The outer end of a sea water pump's chamber has to open for impeller changes and winter draining. Zero is the cover's inner face, on the shaft axis.

- Pump rim: 78 mm outside, 57 mm bore, with a thin gasket 0.21 mm thick when squeezed.
- Six M4 × 8 screws with 7 mm heads, evenly spaced on a 67.5 mm circle, the first level with the axis. They need at least 5 mm of thread in the rim.
- A rubber impeller rubs on the inner face at up to 3,000 rpm. It is squeezed by as little as 0.11 mm, so the cover must bow less than that at the working 0.7 bar.
- A blocked outlet gives 2 bar.
- Sea water inside, salt air outside.
- 1,000 a year, at low cost.

Nothing here needs a raised shape, so the cover is a flat disc, laser cut from rolled phosphor bronze sheet and tumbled. The rolled face serves as the running face without machining, which keeps the cost down.

Stiffness and screw length bound the thickness, 2.28 mm. Taken as freely supported on the screw circle, the cover bows by about 0.05 mm at 0.7 bar, less than half the smallest squeeze on the impeller. At 2 bar the stress is about 1.24 × 0.2 × (33.75 / 2.28)² = 54 MPa, and the 510 N on the bore's area puts 85 N on each screw. An 8 mm screw still has 5.5 mm left for the rim's thread.

The disc is 78 mm across, flush with the rim. Its six 4.5 mm clearance holes leave 3 mm of metal to the edge.

CAD program (FreeCAD, mm):

```python
"""End cover."""

import math

import FreeCAD as App
import Part
from FreeCAD import Vector

RIM_D = 78
SCREWS, SCREW_CIRCLE = 6, 67.5
SCREW_CLEAR = 4.5
COVER_T = 2.28

cover = Part.makeCylinder(RIM_D / 2, COVER_T)

holes = []
for i in range(SCREWS):
    angle = 2 * math.pi * i / SCREWS
    x = SCREW_CIRCLE / 2 * math.cos(angle)
    y = SCREW_CIRCLE / 2 * math.sin(angle)
    holes.append(Part.makeCylinder(SCREW_CLEAR / 2, COVER_T + 2, Vector(x, y, -1)))

cover = cover.cut(holes)

result = cover
Part.show(result)
```
